Copper coils are wound by needle directly onto the 12 teeth of a motor's steel core, and at each end of the core a part must keep the wire off the steel, guide it and hold it back from rotor and housing. The core has an 80 mm bore and teeth 12 mm wide whose roots lie 59 mm from the axis, with slot mouths of 3.2 mm that the needle passes; each coil fills the tooth from 44 to 58.3 mm and builds up 7.7 mm high at its outer end. Liners 0.25 mm thick keep the wire off the slots' walls, and stand 3 mm out of the core at each end, through the part's own slots. A 132 mm bore surrounds the part, a rotor of 78.6 mm turns inside it, the winding may reach 150 °C and is soaked in resin, and 6,000 parts are needed a year.

Heat, wire tension and thin walls point to glass-filled PPS, and a ring with 12 identical stations is a plain job for injection moulding. The mould parts in the face that lies on the core, and saddles, fences and pockets have 1 degree of draft.

- **Base:** 1.5 mm thick, 130 mm outside and 81.6 mm inside, with the core's slots cut through it.
- **Saddles:** they lift the wire 5.5 mm off the steel, with 2 mm radii so that it does not bend sharply. Pockets from below leave about 2.2 mm of wall, and 3.2 mm at the foot of the inner fence, which keeps sink marks small.
- **Fences:** the coil reaches 5.5 + 7.7 = 13.2 mm, so the fences are 13.5 mm high. The outer one is a closed ring. The inner ones are single tabs 11.6 mm wide, which leave the slot mouths open to the needle.

The part in build123d (millimetres):

```python
"""End insulator."""

import functools
import math
from build123d import *

ROOM_DRAFT = 1
DIE_R = 0.8
STATOR_BORE = 80
TEETH, TOOTH_W, TOOTH_ROOT, SHOE_ROOT, SHOE_TIP, SLOT_MOUTH, SLOT_R = 12, 12, 59, 43, 41.6, 3.2, 0.5
HALF_TOOTH = 180 / TEETH
INSULATOR_D, INSULATOR_BORE, INSULATOR_T, SADDLE_H, SADDLE_R, FENCE_H, FENCE_T, FENCE_R = 130, 81.6, 1.5, 5.5, 2, 13.5, 1.8, 62
SADDLE_POCKET = (11.5, 7.5, 3.3)  # cored from below
COIL_FROM = 44


def turned(point, angle):
    """The point turned about the axis."""
    c, s = math.cos(math.radians(angle)), math.sin(math.radians(angle))
    return (point[0] * c - point[1] * s, point[0] * s + point[1] * c)


def slope(length, angle):
    return length * math.tan(math.radians(angle))


def level(z):
    return Plane.XY.offset(z)


def half_section(points):
    """A section to revolve, from (diameter, z) or (diameter, z, corner radius)."""
    with BuildSketch() as s:
        Polygon(*[(p[0] / 2, p[1]) for p in points], align=None)
        for d, z, r in (p for p in points if len(p) == 3):
            fillet(s.vertices().sort_by_distance((d / 2, z, 0))[0], r)
    return Plane.XZ * s.sketch


def spin(points, mode=Mode.ADD):
    revolve(half_section(points), Axis.Z, mode=mode)


def rounded(size, radius, at=(0, 0)):
    with BuildSketch() as s:
        with Locations(at):
            RectangleRounded(size[0], size[1], radius)
    return s.sketch


def pull(sketch, z0, z1, lean=0, mode=Mode.ADD):
    """Extrudes a sketch from z0 to z1; it narrows on the way by lean, the draft in degrees."""
    start = Plane((0, 0, z0), z_dir=(0, 0, z1 - z0))
    solids = [Solid.extrude(level(z0) * f, Vector(0, 0, z1 - z0)) for f in sketch.faces()]
    add([s.draft(s.faces() - s.faces().filter_by(Plane.XY), start, lean) for s in solids] if lean else solids, mode=mode)


def cut(sketch, z0, z1, lean=0):
    pull(sketch, z0, z1, lean, Mode.SUBTRACT)


def cored(sketch, z0, z1, lean=ROOM_DRAFT):
    """Moulded pockets from z0 to their floor at z1, with draft and a rounded floor."""
    with BuildPart() as core:
        pull(sketch, z0, z1, lean)
        fillet(core.edges().filter_by_position(Axis.Z, z1 - 0.01, z1 + 0.01), DIE_R)
    return core.part


def beside_tooth(along, off=0):
    """A point of the slot on +x, by its way along the next tooth and its distance from that tooth's flank."""
    return turned((along, -TOOTH_W / 2 - off), HALF_TOOTH)


def mirrored(points):
    return [*[(x, -y, *r) for x, y, *r in points if y], *points[::-1]]


SLOT = mirrored([(STATOR_BORE / 2 - 2, SLOT_MOUTH / 2), (SHOE_TIP, SLOT_MOUTH / 2), beside_tooth(SHOE_ROOT), (*beside_tooth(TOOTH_ROOT), SLOT_R),
                 (TOOTH_ROOT / math.cos(math.radians(HALF_TOOTH)), 0, SLOT_R)])


@functools.cache
def slots():
    with BuildSketch() as one:
        Polygon(*[p[:2] for p in SLOT], align=None)
        fillet([v for v in one.vertices() if v.X > COIL_FROM], SLOT_R)
    with BuildSketch() as s:
        with PolarLocations(0, TEETH):
            add(one.sketch)
    return s.sketch


def tooth_cap():
    """The saddle that a coil head lies on, and the fence that keeps it from the rotor."""
    with BuildPart() as p:
        with BuildSketch(Plane.YZ.offset(COIL_FROM - 1)) as s:
            with Locations((0, INSULATOR_T)):
                Trapezoid(TOOTH_W, SADDLE_H - INSULATOR_T, 90 - ROOM_DRAFT, align=(Align.CENTER, Align.MIN))
            fillet(s.vertices().group_by(Axis.Y)[-1], SADDLE_R)
        extrude(amount=TOOTH_ROOT - COIL_FROM + 1)
        draft(p.faces().sort_by(Axis.X)[-1], level(INSULATOR_T), ROOM_DRAFT)
        pull(rounded((FENCE_T, TOOTH_W - 0.4), 0.5, (COIL_FROM - 0.1 - FENCE_T / 2, 0)), INSULATOR_T, FENCE_H, ROOM_DRAFT)
    return p.part


def saddle_pockets():
    with BuildSketch() as s:
        with PolarLocations((COIL_FROM + TOOTH_ROOT - 1) / 2, TEETH, HALF_TOOTH):
            RectangleRounded(*SADDLE_POCKET[:2], 1.5)
    return s.sketch


lean = slope(FENCE_H, ROOM_DRAFT)
with BuildPart() as p:
    spin([(INSULATOR_BORE, 0), (INSULATOR_D, 0), (INSULATOR_D, INSULATOR_T), (2 * (FENCE_R + FENCE_T), INSULATOR_T), (2 * (FENCE_R + FENCE_T - lean), FENCE_H),
          (2 * (FENCE_R + lean), FENCE_H), (2 * FENCE_R, INSULATOR_T), (INSULATOR_BORE, INSULATOR_T)])
    cut(slots(), 0, INSULATOR_T)
    with PolarLocations(0, TEETH, HALF_TOOTH):
        add(tooth_cap())
    add(cored(saddle_pockets(), 0, SADDLE_POCKET[2]), mode=Mode.SUBTRACT)

result = p.part
```
